Inside a humanoid's trunk, one part per robot and 20 a year, four pillars with M4 threads must carry the chest, arms and head, about 4 kg and 120 N in a 3 g fall. From the rear pillars' tops, 48 mm either side of the middle, the front pair is 122 mm ahead; the side walls' inner faces are 79 mm from the middle and reach 13 mm below the tops, with screw holes 9.2 mm below at 26 and 116 mm ahead, and cover screws may poke through at that height at 0, 56 and 89 mm. The chest cover's inner face, leaning forward 18.5°, has holes 40 mm either side, 31.2 mm above and 172 mm ahead; shoulder servos hang to 2.8 mm above the tops, 8 to 64 mm ahead, with cables to a board below, and a 36 mm speaker with holes 44 mm apart needs a seat.

Everything here meets at flat faces, so one folded sheet can join it all. It is 2.5 mm aluminium 5052-H32: thick enough for five turns of M2.5 thread, and thin enough to pass 0.3 mm under the servos.

The sheet lies on the pillars, with 4.3 mm holes for their M4 screws. Two flanges turn down against the side walls, 158 mm over their outer faces, and are tapped for the wall screws. Clear holes let the cover screws' tips through.

At the front a 94 mm wide tongue runs out to the chest cover and turns up at the cover's 18.5°, with two M2.5 threads.

A 140 x 72 mm opening under the shoulder servos passes their cables. The speaker screws to the solid strip ahead of it. A second, 72 x 16 mm opening lies in the tongue.

CAD program (CadQuery, mm):

```python
"""Trunk shelf. The origin is on the ground in the robot's middle, and the front is toward -y; the pillars' tops are at z = 633.2, the rear pair at y = 56."""

import math
import cadquery as cq

THIN = 1.2
WALL = 2.5
M25, M25_CLEAR = 2.5, 2.7
M4_CLEAR = 4.3
FLOOR_Z = 536.5
FLOOR_TOP = FLOOR_Z + WALL
PILLAR_X = 48
PILLAR_Y = (-66, 56)
BOARD_T = 1.6
SPACERS = (30, 11)
HEADROOM = 50
CONTROL_Z = FLOOR_TOP + SPACERS[0]
POWER_Z = CONTROL_Z + BOARD_T + SPACERS[1]
SHELF_Z = POWER_Z + BOARD_T + HEADROOM
WALL_X = 79
WALL_Z = (620, 736)
FRONT_Y, REAR_Y = -79, 75
SHELF_SCREW_Z, SHELF_SCREW_Y = 624, (-60, 30)
CHEST_AT, CHEST_RAKE, CHEST_SCREWS = (-117, 664), 18.5, ((40, 0), (53.5, -117))
CHEST_SIDE_SCREWS = ((-25, 708), (-22, 664), (-33, SHELF_SCREW_Z), (0, SHELF_SCREW_Z))
BACK_SIDE_SCREWS = ((58, 708), (56, SHELF_SCREW_Z))
SPEAKER_PITCH = 44
SPEAKER_Y = -52


def pairs(x, ys):
    return [(s * x, y) for y in ys for s in (1, -1)]


def window(x0, x1, y0, y1, r, height):
    return (
        cq.Workplane(origin=((x0 + x1) / 2, (y0 + y1) / 2, 0))
        .rect(x1 - x0, y1 - y0)
        .extrude(height)
        .edges("|Z")
        .fillet(r)
    )


def raked(y, z, rake):
    """The plane of a cover's front through (y, z), leaning back by rake."""
    return cq.Plane((0, y, z), (1, 0, 0), (0, -math.cos(math.radians(rake)), math.sin(math.radians(rake))))


CHEST = raked(*CHEST_AT, -CHEST_RAKE)
PILLAR_AT = pairs(PILLAR_X, PILLAR_Y)


def inside_chest(z):
    """The y of the chest cover's inner face at a height."""
    rake = math.radians(CHEST_RAKE)
    return CHEST_AT[0] + THIN / math.cos(rake) - (z - CHEST_AT[1]) * math.tan(rake)


SPEAKER_SCREWS = pairs(SPEAKER_PITCH / 2, [SPEAKER_Y])

top, ear, back = SHELF_Z + WALL, CHEST_AT[1] + 4, REAR_Y - 8

# Shelf with its two side flanges
length = back - FRONT_Y - 6
base = cq.Workplane(origin=(0, back - length, WALL_Z[0]))
shelf = (
    base.box(2 * WALL_X, length, top - WALL_Z[0], centered=(True, False, False))
    .edges("|Y and >Z")
    .fillet(2 * WALL)
)
inside = (
    base.box(2 * (WALL_X - WALL), length, SHELF_Z - WALL_Z[0], centered=(True, False, False))
    .edges("|Y and >Z")
    .fillet(WALL)
)
shelf = shelf.cut(inside)

# Front ear, folded up along the chest cover
c, s = math.cos(math.radians(CHEST_RAKE)), math.sin(math.radians(CHEST_RAKE))
outer_bend = (inside_chest(SHELF_Z), SHELF_Z)
inner_bend = (outer_bend[0] + WALL * c / (1 + s), top)
front = (
    cq.Workplane("YZ")
    .polyline([
        (inside_chest(ear), ear),
        outer_bend,
        (FRONT_Y + 7, SHELF_Z),
        (FRONT_Y + 7, top),
        inner_bend,
        (inside_chest(ear) + WALL * c, ear + WALL * s),
    ])
    .close()
    .extrude(CHEST_SCREWS[0][0] + 7, both=True)
    .edges(cq.selectors.NearestToPointSelector((0, *outer_bend)))
    .fillet(2 * WALL)
    .edges(cq.selectors.NearestToPointSelector((0, *inner_bend)))
    .fillet(WALL)
)
shelf = shelf.union(front)

# Windows, pillar holes and speaker screws
shelf = (
    shelf.cut(window(-70, 70, -28, 44, 8, top))
    .cut(window(-36, 36, -96, -80, 5, top))
    .cut(cq.Workplane().pushPoints(PILLAR_AT).circle(M4_CLEAR / 2).extrude(top))
    .cut(cq.Workplane().pushPoints(SPEAKER_SCREWS).circle(M25 / 2).extrude(top))
)

# Screws through the side flanges
shelf_screws = [(y, SHELF_SCREW_Z) for y in SHELF_SCREW_Y]
cover_screws = [(y, z) for y, z in CHEST_SIDE_SCREWS + BACK_SIDE_SCREWS if z == SHELF_SCREW_Z]
shelf = (
    shelf.cut(cq.Workplane("YZ").pushPoints(shelf_screws).circle(M25 / 2).extrude(WALL_X + 1, both=True))
    .cut(cq.Workplane("YZ").pushPoints(cover_screws).circle(M25_CLEAR / 2).extrude(WALL_X + 1, both=True))
)

# Chest cover's screws in the ear
chest_screws = pairs(CHEST_SCREWS[0][0], CHEST_SCREWS[0][1:])
shelf = shelf.cut(cq.Workplane(CHEST).pushPoints(chest_screws).circle(M25 / 2).extrude(-(THIN + WALL)))

result = shelf
```
